Housing of a guard switch. It bolts to a machine frame, carries a metal head and keeps 240 V contacts dry. Datum: head face x = 0, mid-width y = 0, back z = 0 (mm).
- Frame: flat; M4 screws at x 12.5, y ±9, over a 0.8 plate flush with the top.
- Head, on axis z 12.5: 24.9 square; four 2.5 tapping screws on a 19.4 square, reaching x 8.2; spigot Ø11 x 9, which clamps a seal rim Ø10.1 x 2; plunger Ø3.2.
- Contact block: x 20.6 to 55.5, 19.4 wide, underside z 5, trough to z 2.4; lug at z 7.4 with a 2.2 screw at x 59.5.
- Cover: underside z 25; hinge pegs Ø2.2 at x 78.5, z 22; M3 screw at x 14.6.
- M16 x 1.5 entries at z 12, closed until used: both sides at x 64.8, and the far end.
- At most 28 wide and 90 long.
- IP67; -25 to +80 °C; no earth; 30,000 a year.

The body must insulate, seal and hold threads, so I mould it in flame-retardant, glass-filled PBT. The mould opens across the width, which lets the cores of both side threads unscrew along the pull. The end thread is cored and then cut on a lathe.

The contact room is 20 mm wide at its mouth, over a 2.2 mm floor. That leaves side walls of 2.5 mm, too thin for an M16 thread, so they thicken behind the contact block. The step gives 4 mm of thread and also backs the block. Each side knock-out thins to about half a millimetre at its rim, so it breaks out at the full diameter.

The bore for the spigot ends at x = 10.6, which squeezes the 2 mm seal rim to 1.6 mm. Blind pockets core the thick ends, so that the walls stay even. At the hinge, each peg snaps in between a hook and a spring finger 0.95 mm thick.

The model, in CadQuery:

```python
"""Body."""

from math import radians, tan
import cadquery as cq

DRAFT = 0.6
SLOPE = tan(radians(DRAFT))
PLAY = 0.15
SIDES = (-1, 1)
LENGTH, WIDTH, HEIGHT, EDGE_R = 79, 25, 25, 0.4
AXIS_Z = HEIGHT / 2
ROOM_X0, ROOM_X1, ROOM_W, ROOM_R = 20.1, 73.2, 20, 1.7
FLOOR, LEDGE_Z = 2.2, 21.5
ENTRY_D = 16
ENTRY_X, ENTRY_Z, THREAD_L = 64.8, 12, 4
END_DEPTH, END_BOSS_D, END_BOSS_H, KNOCKOUT_D, KNOCKOUT_RISE = 6.2, 19.4, 1.2, 14.4, 0.5
FIX_X, FIX_Y, FIX_D, FIX_SLOT, LOBE_Y = 12.5, 9, 4.4, 2.6, 8.4  # for two M4 screws at 18 mm centres
SPIGOT_D, SPIGOT_L, BOOT_ROOM_D, BOOT_ROOM_X = 11, 9, 8.4, 17.5
PILOT_D, BLOCK_PILOT_D, INSERT_D, INSERT_L = 2.15, 1.85, 4, 4
HEAD_POCKETS = [(7.1, 10.3, 13.4, 0, 7), (3.7, 5.3, 4.8, 8, 11)]
BACK_POCKETS = [(2.2, 18.1, 8.8, 0, 5.2), (16, 18.4, 2.4, 5, 8.5), (56, 60, 2, 10.2, 3), (69.6, 75, 2, 10.2, 3),
                (74.2, 77.4, 3.4, 9, 3.6), (74.2, 77.4, 11, 0, 2.2)]
TOP_POCKETS = [(6.8, 8.8, 5, 0, -5.2), (15.6, 18, 2.2, 4.3, -8), (70.6, 72.6, 2.6, 8.2, -5.8)]
FINGER_T, FINGER_DEPTH = 0.95, 4.8  # spring fingers of the hinge
END_POCKETS = [(8.8, 11.2, 2, 17, -5.2), (8.8, 11.2, 2.6, 6.7, -5.2), (0.7, 6.4, 1.5, 22.5, -4),
               (7.4, 11.1, 2.9, 20.35, -FINGER_DEPTH)]
PLATE_T, PLATE_X0, PLATE_KNEE, PLATE_X1, PLATE_FRONT_W = 0.8, 4.3, 8.2, 17.2, 12.6
NOTCH_X, NOTCH_W0, NOTCH_W1 = 9.2, 7, 13.2
TAB_W = 5.4
TAB_L = 4.4
BARB_H = 0.3
BARB_BITE = 0.2
COVER_SCREW_X = 14.6
LUG_T = 2.2
LUG_CUT_X = 74.5
LUG_CUT_Z = 19
HINGE_X = 78.5
HINGE_Z = 22
PEG_FLATS = 1.8
PEG_L = 1.7
SOCKET_R = 1.2
PEG_SNAP = 0.2
HINGE_Y = WIDTH / 2 - LUG_T - 0.2
FINGER_X, FINGER_Y, FINGER_Z = LENGTH - FINGER_DEPTH, HINGE_Y - PEG_L / 2, HINGE_Z - SOCKET_R + 0.05 - FINGER_T / 2
HEAD_SCREW_PITCH = 19.4
STEM_D = 3.2
RIM_T = 2
RIM_SQUEEZE = 0.4
BLOCK_Z = 10.5
CASE_X0 = 20.6
CASE_END = 1.5
POLE_PITCH = 12.3
PARTITION = 5
CASE_Z0 = -5.5
DECK_Z = -3.1
HOOK_Y = 5.3
CHAMBER_L = POLE_PITCH - PARTITION
CHAMBERS = [CASE_X0 + CASE_END + i * POLE_PITCH for i in range(3)]
CASE_X1 = CHAMBERS[2] + CHAMBER_L + CASE_END
BLOCK_SCREW_X, BLOCK_SEAT_Z, BLOCK_SCREW_L, BLOCK_LUG_W = CASE_X1 + 4, DECK_Z + 2.3, 8, 5


def span(x0, x1, width, radius, y=0):
    """Sketches a rectangle from x0 to x1, centred on y."""
    return (cq.Sketch().push([((x0 + x1) / 2, y)]).rect(x1 - x0, width)
            .reset().vertices().fillet(radius).reset())


def pocket(plane, x0, x1, width, y, depth, radius=0.6):
    """A drafted pocket with rounded corners, as a solid to cut away."""
    lean = abs(depth) * SLOPE
    mouth = span(x0, x1, width, radius, y)
    bottom = span(x0 + lean, x1 - lean, width - 2 * lean, radius - lean, y)
    return plane.placeSketch(mouth, bottom.moved(cq.Location(cq.Vector(0, 0, depth)))).loft(ruled=True)


def mirrored(half):
    """The corners of an outline that is symmetric about the x axis, anticlockwise."""
    return [(x, -y) for x, y in half] + half[::-1]


PLATE_OUTLINE = mirrored([(PLATE_X0, PLATE_FRONT_W / 2), (PLATE_KNEE, WIDTH / 2), (PLATE_X1, WIDTH / 2),
                          (PLATE_X1, NOTCH_W1 / 2), (NOTCH_X, NOTCH_W0 / 2)])
# mouth, inward direction, depth
ENTRIES = [((ENTRY_X, s * WIDTH / 2, ENTRY_Z), (0, -s, 0), THREAD_L) for s in SIDES]
ENTRIES += [((LENGTH + END_BOSS_H, 0, ENTRY_Z), (-1, 0, 0), END_DEPTH)]

head_face = cq.Workplane("YZ", origin=(0, 0, AXIS_Z))
back_face = cq.Workplane("XY")
top_face = cq.Workplane("XY", origin=(0, 0, HEIGHT))
end_face = cq.Workplane("YZ", origin=(LENGTH, 0, 0))
floor = cq.Workplane("XY", origin=(0, 0, FLOOR))
slit, end, lip_z = PLATE_T - 0.04, LENGTH + END_BOSS_H, HINGE_Z - SOCKET_R + PEG_FLATS - PEG_SNAP

body = head_face.rect(WIDTH, HEIGHT).extrude(LENGTH).edges("|X").fillet(EDGE_R)
body = body.union(end_face.center(0, ENTRY_Z).circle(END_BOSS_D / 2).extrude(END_BOSS_H))

# contact room; it narrows between the entries, and the step backs the contact block
room = pocket(top_face, ROOM_X0, ROOM_X1, ROOM_W, 0, FLOOR - HEIGHT, ROOM_R)
body = body.cut(room.faces("<Z").edges().fillet(0.8))
step_x0, step_x1 = CASE_X1 + 0.05, ROOM_X1 + 1
step_y0, step_y1 = (ENTRY_D - 0.1) / 2, (ROOM_W + 1) / 2
for s in SIDES:
    body = body.union(
        floor.center((step_x0 + step_x1) / 2, s * (step_y0 + step_y1) / 2)
        .rect(step_x1 - step_x0, step_y1 - step_y0)
        .extrude(LEDGE_Z - FLOOR, taper=DRAFT)
    )

# ribs and screw boss under the contact block
rib_x0, rib_x1 = CHAMBERS[0], CASE_X1 - 2
for s in SIDES:
    body = body.union(
        floor.center((rib_x0 + rib_x1) / 2, s * (HOOK_Y + 2))
        .rect(rib_x1 - rib_x0, 1.4)
        .extrude(BLOCK_Z + CASE_Z0 - FLOOR, taper=DRAFT)
    )
body = body.union(
    floor.center(BLOCK_SCREW_X, 0).circle(BLOCK_LUG_W / 2).extrude(BLOCK_Z + DECK_Z - FLOOR, taper=DRAFT)
)
body = body.cut(
    cq.Workplane("XY", origin=(BLOCK_SCREW_X, 0, BLOCK_Z + DECK_Z))
    .circle(BLOCK_PILOT_D / 2)
    .extrude(-(BLOCK_SCREW_L + DECK_Z - BLOCK_SEAT_Z + 0.5))
)

# threaded entries; a knock-out breaks at the full diameter, so that a gland's thread runs on into the room
r = ENTRY_D / 2
for mouth, inward, depth in ENTRIES:
    body = body.cut(
        cq.Workplane(cq.Plane(origin=mouth, xDir=inward, normal=(0, 0, 1)))
        .polyline([(0, 0), (depth, 0), (depth, r), (0.5, r), (0, r + 0.5)])
        .close()
        .revolve(360, (0, 0, 0), (1, 0, 0))
    )
for s in SIDES:
    body = body.union(cq.Workplane(obj=cq.Solid.makeCone(
        KNOCKOUT_D / 2 - KNOCKOUT_RISE, KNOCKOUT_D / 2, KNOCKOUT_RISE,
        pnt=cq.Vector(ENTRY_X, s * (WIDTH / 2 - THREAD_L + KNOCKOUT_RISE), ENTRY_Z),
        dir=cq.Vector(0, -s, 0),
    )))

# stepped bore for spigot, boot and plunger; pilot holes of the head screws
spigot_r, boot_r, stem_r = (SPIGOT_D + 0.2) / 2, (BOOT_ROOM_D + 0.4) / 2, (STEM_D + 0.4) / 2
spigot_x = SPIGOT_L + RIM_T - RIM_SQUEEZE
body = body.cut(
    cq.Workplane("XY", origin=(0, 0, AXIS_Z))
    .polyline([
        (0, 0),
        (0, spigot_r + 0.4),
        (0.4, spigot_r - 0.4 * SLOPE),
        (spigot_x, spigot_r - spigot_x * SLOPE),
        (spigot_x, boot_r - spigot_x * SLOPE),
        (BOOT_ROOM_X, boot_r - BOOT_ROOM_X * SLOPE),
        (BOOT_ROOM_X, stem_r),
        (CASE_X0, stem_r),
        (CASE_X0, 0),
    ])
    .close()
    .revolve(360, (0, 0, 0), (1, 0, 0))
)
body = body.cut(
    head_face.rarray(HEAD_SCREW_PITCH, HEAD_SCREW_PITCH, 2, 2).circle(PILOT_D / 2).extrude(FIX_X, taper=DRAFT)
)

# pockets that keep the walls even
for plane, pockets in ((head_face, HEAD_POCKETS), (back_face, BACK_POCKETS),
                       (top_face, TOP_POCKETS), (end_face, END_POCKETS)):
    for x0, x1, width, y, depth in pockets:
        hollow = pocket(plane, x0, x1, width, y, depth)
        body = body.cut(hollow).cut(hollow.mirror("XZ"))

# seat of the mounting plate, with a slit for its barbed tab
body = body.cut(top_face.polyline(PLATE_OUTLINE).close().offset2D(PLAY, "intersection").extrude(-PLATE_T))
body = body.cut(
    cq.Workplane("XZ", origin=(PLATE_X0, 0, HEIGHT - PLATE_T))
    .polyline([(0, 0), (0, -TAB_L), (slit, -TAB_L), (slit, -PLATE_T), (2 * PLATE_T, 0)])
    .close()
    .extrude(TAB_W / 2 + BARB_H - BARB_BITE, both=True)
)

# fixing slots, wider towards the back
spread = 2 * (HEIGHT + 1) * SLOPE
for s in SIDES:
    slot = (
        cq.Workplane("XY", origin=(FIX_X, s * FIX_Y, HEIGHT))
        .slot2D(FIX_SLOT + FIX_D, FIX_D)
        .workplane(offset=-HEIGHT - 1)
        .slot2D(FIX_SLOT + FIX_D + spread, FIX_D + spread)
        .loft(ruled=True)
    )
    lobe = (
        cq.Workplane("XY", origin=(FIX_X, s * LOBE_Y, HEIGHT))
        .circle(FIX_D / 2)
        .workplane(offset=-HEIGHT - 1)
        .circle((FIX_D + spread) / 2)
        .loft(ruled=True)
    )
    body = body.cut(slot).cut(lobe)
body = body.cut(top_face.center(COVER_SCREW_X, 0).circle(INSERT_D / 2).extrude(-(INSERT_L + 2)))

# hinge: corners cut back for the lugs; each peg snaps in between a hook and a spring finger
for s in SIDES:
    hinge = cq.Workplane("XZ", origin=(0, s * HINGE_Y, 0))
    corner = (
        hinge.polyline([(LUG_CUT_X, HEIGHT), (LENGTH, LUG_CUT_Z), (LENGTH, HEIGHT)])
        .close()
        .extrude(-s * 2 * LUG_T)
    )
    hook = (
        hinge.polyline([(LENGTH, lip_z), (end - 0.4, lip_z), (end + 0.2, lip_z + 0.4),
                        (end + 0.2, HINGE_Z + SOCKET_R), (LENGTH, HEIGHT - EDGE_R)])
        .close()
        .extrude(s * (PEG_L + 0.8))
    )
    socket = hinge.moveTo(HINGE_X, HINGE_Z).circle(SOCKET_R).extrude(s * PEG_L)
    finger = (
        cq.Workplane("YZ", origin=(FINGER_X, s * FINGER_Y, FINGER_Z))
        .rect(PEG_L, FINGER_T)
        .extrude(FINGER_DEPTH + END_BOSS_H, taper=DRAFT)
    )
    body = body.cut(corner).union(hook).cut(socket).union(finger)

result = body
```
